The nose bay of a spraying drone needs a floor that also takes 2.4 kN of forward pull from the nose arm. From the aircraft's centre (x forward, y to either side, mm), M4 screws enter the rails at 254 and 280, ±164; the bulkhead at 184, ±95; two spars at 291, ±137 and 347, ±54.5; and the arm root at 363, ±13 and ±27. Leg sockets, 52 × 28, take M5 at 162 and 204, ±164. Below hang brackets at 253, 0 and ±85, and at 320, ±12; flow meters at 309, ±136; and aerials at 244, ±190. A circuit board stands on posts at 292, ±48; 251, ±23; 216, 24 and 216, −48. A cover follows the corners 177, ±180; 296, ±180; 398, ±112, with screws at 323, ±152 and 390, ±74. Sealed leads pass at 293, ±105; 205, −100 and 312, 35. It gets wet; 300 a year.

Everything that meets this floor is flat, so it is one laser-cut sheet of 5052-H32, 1.9 mm thick, and every hole is cut in the same setting.

The arm's pull is shared by four screws: 600 N each, or 600 ÷ (4 × 1.9) = 79 MPa of bearing pressure. Behind them the sheet widens toward the spars and rails.

The outline follows the cover's rim, with rounded corners. Two 28 mm strips run back under the rails to x 157, so that each leg socket lies wholly on sheet. Two rounded ears carry the aerials.

Holes of 5.4 mm take press-in nuts for the brackets, which can then be screwed on from below. Holes of 4.2 mm take press-in posts for the board. Four 18 mm holes take split grommets round the leads.

The model, in CadQuery:

```python
"""Front lower deck."""

import math
import cadquery as cq

BOTH = (1, -1)
CLEAR = {3: 3.4, 4: 4.5, 5: 5.5, 6: 6.6}
SHEET = 1.9
RAIL_Y = 170
RAIL_END = 288
CHORD_W = 12
CHORD_Y = RAIL_Y - CHORD_W / 2
BEAM_X = 184  # front bulkhead
SPAR_FROM, SPAR_ANGLE, SPAR_L, SPAR_PITCH = (283, 149), -56, 128, 100  # cut from the bulkheads' section
DECK_BOLT_X = (254, 280)
DECK_BEAM_Y = 95
ROOT_BOLTS = [(363, 27), (363, 13)]  # with their mirror images, four screws share the arm's 2.4 kN
LEG_X = 183
FOOT_L = 52
FOOT_W = 28
FOOT_PITCH = 42
COVER_T = 2
FRONT_PLAN, FRONT_ROUND = [(177, 180), (296, 180), (398, 112)], (9, 60, 36)
LUG_Y, LUG_SIZE = 74, (12, 18, 16)
PUMP_WALL_X = 270
METER_AT = (300, 136)
METER_FOOT = 9
WHIP_AT = (244, 190)
BOARD_BOLTS = [(20, 48), (20, -48), (-56, 24), (-56, -48), (-21, 23), (-21, -23)]
BOARD_X = 272
CAMERA_WALL_X = 337
BRACKET_BOLT = 17
GROMMET_HOLE = 18
GROMMETS = [(293, 105), (293, -105), (205, -100), (312, 35)]


def wide(size, centre=0):
    return (centre - size / 2, centre + size / 2)


def mirrored(half):
    """An outline that is symmetric about its first axis, from one half."""
    return [*((u, -v) for u, v in half), *reversed(half)]


def polar(length, degrees):
    return cq.Vector(length * math.cos(math.radians(degrees)), length * math.sin(math.radians(degrees)), 0)


def cover_plate():
    """A plate with the outline of the cover at its rim."""
    plate = cq.Workplane("XY").polyline(mirrored(FRONT_PLAN)).close().extrude(SHEET)
    for (x, _), radius in zip(FRONT_PLAN, FRONT_ROUND):
        plate = plate.edges("|Z").filter(lambda e: abs(e.Center().x - x) < 0.01).fillet(radius + 8)
    return plate


def spar_points(distances):
    """Places along both spars."""
    points = [cq.Vector(*SPAR_FROM) + polar(s, SPAR_ANGLE) for s in distances]
    return mirrored([(p.x, p.y) for p in points])


def deck_bolts():
    """The screws of the deck: into rails, bulkhead, spars and arm root."""
    half = [*((x, CHORD_Y) for x in DECK_BOLT_X), (BEAM_X, DECK_BEAM_Y), *ROOT_BOLTS]
    return mirrored(half) + spar_points(wide(SPAR_PITCH, SPAR_L / 2))


def lug_bolts():
    """The screws into the cover's lugs, which meet its wall at the rim."""
    (x0, y0), (x1, y1) = FRONT_PLAN[1:]
    slant = math.degrees(math.atan2(y1 - y0, x1 - x0))
    inward = COVER_T + LUG_SIZE[0] / 2
    flank = cq.Vector(x0, y0) + polar(38, slant) - polar(inward, slant + 90)
    return mirrored([(x1 - inward, LUG_Y), (flank.x, flank.y)])


BRACKET_BOLTS = [(PUMP_WALL_X - BRACKET_BOLT, y) for y in (-85, 0, 85)] + [(CAMERA_WALL_X - BRACKET_BOLT, y) for y in (-12, 12)]

foot_length = RAIL_END - LEG_X + FOOT_L / 2
feet = (
    cq.Workplane("XY")
    .pushPoints([(RAIL_END - foot_length / 2, side * CHORD_Y) for side in BOTH])
    .rect(foot_length, FOOT_W)
    .extrude(SHEET)
    .edges("|Z")
    .fillet(3)
)
whip_tabs = (
    cq.Workplane("XY")
    .pushPoints([(WHIP_AT[0], side * (WHIP_AT[1] - 10)) for side in BOTH])
    .slot2D(20 + 16, 16, 90)
    .extrude(SHEET)
)

holes = [
    (mirrored([WHIP_AT, (METER_AT[0] + METER_FOOT, METER_AT[1])]), CLEAR[4]),
    (BRACKET_BOLTS, 5.4),  # self-clinching nuts M4
    (deck_bolts(), CLEAR[4]),
    (mirrored([(x, CHORD_Y) for x in wide(FOOT_PITCH, LEG_X)]), CLEAR[5]),
    (lug_bolts(), CLEAR[3]),
    ([(BOARD_X + x, y) for x, y in BOARD_BOLTS], 4.2),  # self-clinching standoffs M3
    (GROMMETS, GROMMET_HOLE),
]

part = cover_plate().union(feet).union(whip_tabs)
for points, d in holes:
    part = part.cut(cq.Workplane("XY").pushPoints(points).circle(d / 2).extrude(SHEET))

result = part
```
